We need a hand-turned ring that locks a spray drone's arm open. Positions are x along the arm from the hinge pin.

The arm's sleeve is 48 mm in diameter and has an M58 × 3 male thread from x = 38 to 52. An O-ring on it, at x = 58.7, should seal the thread from dirt. The fixed socket ends in a tapered half ring: radius 30.2 mm at x = 28, falling to 29.2 mm at x = 36. Your ring must wedge over it and, when backed off along the thread, clear it completely.

A sprung tooth 4 mm wide on the sleeve pushes outward to a radius of 31.5 mm and reaches x = 33. It must stop the ring from loosening at any tight position.

Rotor thrust bends the joint by 148 N m, about 4.6 kN on the half ring. Gloved, wet hands turn it. 8,000 a year.

Grip ribs and lock notches come free in a die casting; the cone and thread need accuracy. So the ring is cast in A380, and cone and thread are then turned in one chucking, which keeps them concentric. It is painted.

The cone starts at x = 28 and runs on to 36.9, past the half ring's end, so it wedges before anything else touches. It narrows to a radius of 29.09 mm there, so that its taper matches the half ring's 7.1°. Run straight down to the thread's 29.0 mm, it would be steeper (7.7°): it would bear only on the half ring's end edge, and stop about 0.6 mm short of its place. The thread's lead angle is only about 1°, so load doesn't unwind it. Backing off 3.5 turns moves the ring 10.5 mm, enough to clear the 8 mm overlap.

Twenty notches in the mouth, 4.8 mm wide, take the tooth. There is one every 18°, which is 0.15 mm of travel, so a tight position is never far from a notch. Twenty grooves outside give wet gloves a hold; they lie between the notches, so the wall isn't thinned twice in one place.

The ring is 70 mm across and 32 mm long. Its outer lip clears the sleeve by 0.3 mm and covers the O-ring.

CAD program (build123d, mm):

```python
"""Lock collar."""

from build123d import *

X = Vector(1, 0, 0)
Z = Vector(0, 0, 1)
DRAFT = 1  # degrees, on mouldings and die castings


def around(count, axis=Z):
    return [Rot(*(axis * 360 * k / count)) for k in range(count)]


def way(at, axis):
    """The place of a part whose own z points along the axis."""
    return Plane(origin=at, z_dir=axis).location


TONGUE = ((28, 30.2), (36, 29.2))  # the cone that the collar wedges on: (x, radius)
SLEEVE_D = 48
THREAD_D = 58
THREAD_CORE_D, THREAD_RELIEF, CONE_END = 54.8, 5, 36.9  # the collar's cone runs on past the tongue, so that it always wedges
COLLAR_D, COLLAR_X, COLLAR_LIP_X, COLLAR_GROOVES = 70, (28, 60), 57, 20
NOTCH_END, NOTCH_R, NOTCH_HALF = 34.5, 32.1, 2.4
CUT = Mode.SUBTRACT
ACROSS = {"x": Plane.YZ, "y": Plane.XZ, "z": Plane.XY}


def poly(points, r=0):
    with BuildSketch() as sketch:
        Polygon(*points, align=None)
        if r:
            fillet(sketch.vertices(), r)
    return sketch.sketch


def rect(u0, u1, v0, v1, r=0):
    return poly([(u0, v0), (u1, v0), (u1, v1), (u0, v1)], r)


def draw(sketch, axis, start, *ends, taper=DRAFT, mode=Mode.ADD, at=(Location(),)):
    """Extrudes a sketch along x, y or z from start to each end, narrowing by the draft; at: the places of a pattern."""
    plane, sign = ACROSS[axis], -1 if axis == "y" else 1
    lumps = []
    for face in sketch.faces():
        halves = [Solid.extrude_taper(face, Z * abs(end - start), taper) if taper else Solid.extrude(face, Z * abs(end - start)) for end in ends]
        halves = [half if half.center().Z * sign * (end - start) > 0 else half.mirror(Plane.XY) for half, end in zip(halves, ends)]
        lump = halves[0].fuse(*halves[1:]) if len(halves) > 1 else halves[0]
        lumps += [place * plane.offset(sign * start).location * lump for place in at]
    add(lumps, mode=mode)


def spin(profile, axis=Z, at=(0, 0, 0), mode=Mode.ADD):
    """Revolves a profile of (radius, height) about an axis."""
    place = way(at, axis)
    revolve(place * Plane.XZ.location * poly(profile), Axis(at, axis), mode=mode)


raw = False

(x0, r0), (x1, r1) = TONGUE
cone_r = r1 - (r0 - r1) / (x1 - x0) * (CONE_END - x1)  # on the tongue's own taper, so that the cone bears along all of it
r, end, lip, root = COLLAR_D / 2, COLLAR_X[1], SLEEVE_D / 2 + 0.3, THREAD_D / 2
cored = [(THREAD_CORE_D / 2 - 0.9, COLLAR_LIP_X), (THREAD_CORE_D / 2 - 0.3, x1), (r1 - 0.5, x1 - 1), (r0 - 0.4, x0)]
turned = [(root + 0.2, COLLAR_LIP_X), (root + 0.2, COLLAR_LIP_X - THREAD_RELIEF), (root, COLLAR_LIP_X - THREAD_RELIEF), (root, CONE_END), (cone_r, CONE_END), (r0, x0)]
with BuildPart() as collar:
    spin([(r - 1.5, x0), (r, x0 + 3), (r - 0.35, end - 4.5), (r - 3.5, end - 0.8), (r - 7, end), (lip, end), (lip + 0.06, COLLAR_LIP_X + 0.7), (lip + 0.5, COLLAR_LIP_X), *(cored if raw else turned)], X)
    draw(rect(r - 2, r + 3, -1.8, 1.8), "x", end, x0 + 3, mode=CUT, at=[turn * Rot(180 / COLLAR_GROOVES, 0, 0) for turn in around(COLLAR_GROOVES, X)])
    draw(rect(r1 - 3, NOTCH_R, -NOTCH_HALF, NOTCH_HALF), "x", x0, NOTCH_END, mode=CUT, at=around(COLLAR_GROOVES, X))

result = collar.part
```
